A drone's electronics lie between two flat plates 42 mm apart. This wall closes the gap between two neighbouring arms, at 0° and 60°, against dust and showers. Positions are from the aircraft's centre, x along the 0° arm.

- The plates' edges here: one straight side at x = 221.5 mm, and one 243.5 mm from the centre that faces 36.5°.
- Each arm's root block is 48 mm wide. The wall must stay 25 mm clear of each arm's midline.
- At the 60° arm both plates have a notch, 25 mm to each side of the midline. Along the arm it reaches in to 221.5 mm from the centre in the lower plate and 222.5 mm in the upper. The block's full width ends at 222.5 mm too.
- The lower plate has 3.4 mm holes at (147, 195.7) and (212, 31).
- The upper plate has one at (147, 195.7). An M3 canopy screw comes down through it, must find a thread here, and is undone often.
- The wall may stand out 12 mm past the plates.
- Quantity 100 a year, with no money for a mould.

A hundred a year without a mould points to powder printing. PA12 is tough enough for screws, and the piece can have undercuts, so wall, flanges and screw columns are one part.

The section is a channel with walls of about 2 mm. Only the slope at its foot is thinner, 1.4 mm, which powder printing can still make. Flanges that reach 9 mm in from the plates' edges lie against both plates, and end walls close it beside the root blocks. The one at the 60° arm runs in along the plates' notch as far as the block's front corner. The ends stop 25.2 mm from each arm's midline, which leaves a narrow gap for sealant. The outside swells to 8.5 mm beyond the plates.

Two columns 8.4 mm across stand the full 42 mm between the plates, so tightening a screw does not crush the channel. From below, each has a 2.3 mm pilot hole, 10 mm deep, for a 2.9 mm thread-forming screw that is seldom undone. The canopy screw is undone often, so its column has a 4 mm hole on top, 7 mm deep, for a melted-in brass insert.

The model, in build123d:

```python
"""Side band A. z is the height above the ground; the lower plate's top lies at 440."""

import functools
import math
from build123d import *

CUT = Mode.SUBTRACT
PILOT = {2.2: 1.8, 2.9: 2.3}  # for thread-forming screws
PLATE = (221.5, 243.5, 293)
DIAGONAL = 36.5  # the way that the diagonal sides face, from +x
PLATE_T = 2
BELLY_Z = 438
FLOOR_Z = BELLY_Z + PLATE_T
FRAME_GAP = 42
ROOF_Z = FLOOR_Z + FRAME_GAP
NOTCH_HALF = 25  # each diagonal arm's root lies in a notch
ROOT_R = 232
BLOCK_STEP = -9.5
CANOPY_SCREWS = ((243, -29.5), (266, 29.5))  # along and across the arm at 60 degrees
BAND_ROWS = ((0, FLOOR_Z), (7.5, 447), (8.5, 466), (0, ROOF_Z))
BAND_WALL, BAND_FLANGE, BAND_GAP = 2, 9, 0.2
BAND_SIDE_SCREW, COLUMN_D = (212, 31), 9


def sin(a):
    return math.sin(math.radians(a))


def cos(a):
    return math.cos(math.radians(a))


def polar(r, a):
    return r * cos(a), r * sin(a)


def turned(point, a):
    return point[0] * cos(a) - point[1] * sin(a), point[0] * sin(a) + point[1] * cos(a)


def rod(d, start, way, length, mode=Mode.ADD, end_d=None):
    """A cylinder or cone from a point along a way."""
    with Locations(Plane(start, z_dir=way)):
        if end_d is None:
            Cylinder(d / 2, length, align=(Align.CENTER, Align.CENTER, Align.MIN), mode=mode)
        else:
            Cone(d / 2, end_d / 2, length, align=(Align.CENTER, Align.CENTER, Align.MIN), mode=mode)


def hole(d, start, way, depth, lead_in=0):
    rod(d, start, way, depth, CUT)
    if lead_in:
        rod(d + 2 * lead_in, start, way, lead_in, CUT, d)


def octagon(offset=0.0):
    """The corners of the plates' outline, moved outward by an offset."""
    half_x, diagonal, half_y = (v + offset for v in PLATE)
    side = (half_x, (diagonal - half_x * cos(DIAGONAL)) / sin(DIAGONAL))
    end = ((diagonal - half_y * sin(DIAGONAL)) / cos(DIAGONAL), half_y)
    return [side, end, (-end[0], end[1]), (-side[0], side[1]), (-side[0], -side[1]), (-end[0], -end[1]), (end[0], -end[1]), (side[0], -side[1])]


UP = (0, 0, 1)
DOWN = (0, 0, -1)
SIDE_COLUMN, END_COLUMN = (turned(p, 60) for p in CANOPY_SCREWS)


@functools.cache
def band_body(inset):
    with BuildPart() as body:
        for offset_, z in BAND_ROWS:
            with BuildSketch(Plane.XY.offset(z)):
                Polygon(*octagon(offset_ - inset), align=None)
        loft(ruled=True)
    return body.part


def sector(first, second, inset):
    """The room between the notches of two neighbouring arms."""
    half = NOTCH_HALF + BAND_GAP + inset
    with BuildSketch(Plane.XY.offset(FLOOR_Z)) as room:
        Polygon(polar(2 * half, (first + second) / 2), turned((400, half), first), turned((400, -half), second), align=None)
    return room.sketch


def band_section(first, second, columns, inserts):
    """One length of the band, between two arms: a channel with end walls, and columns for the screws."""
    outside, inside = band_body(0), band_body(BAND_WALL + 0.1)
    with BuildPart() as band:
        extrude(sector(first, second, 0), amount=FRAME_GAP)
        add(outside, mode=Mode.INTERSECT)
        with BuildPart(mode=CUT):
            extrude(Pos(0, 0, BAND_WALL) * sector(first, second, BAND_WALL), amount=FRAME_GAP - 2 * BAND_WALL)
            add(inside, mode=Mode.INTERSECT)
        with BuildSketch(Plane.XY.offset(FLOOR_Z)):
            Polygon(*octagon(-BAND_FLANGE), align=None)
            for a, s in ((first, 1), (second, -1)):
                if a % 180:
                    with Locations(Rot(0, 0, a) * Pos(ROOT_R + BLOCK_STEP, s * (NOTCH_HALF + BAND_GAP + BAND_WALL - 10))):
                        Rectangle(80, 20, align=(Align.MIN, Align.CENTER), mode=CUT)
        extrude(amount=FRAME_GAP, mode=CUT)
        for x, y in columns:
            rod(COLUMN_D - 0.6, (x, y, FLOOR_Z), UP, FRAME_GAP)
            hole(PILOT[2.9], (x, y, FLOOR_Z), UP, 10)
        for x, y in inserts:
            hole(4, (x, y, ROOF_Z), DOWN, 7)
    return band.part


@functools.cache
def make_side_band_a():
    return band_section(0, 60, (SIDE_COLUMN, BAND_SIDE_SCREW), (SIDE_COLUMN,))


result = make_side_band_a()
```
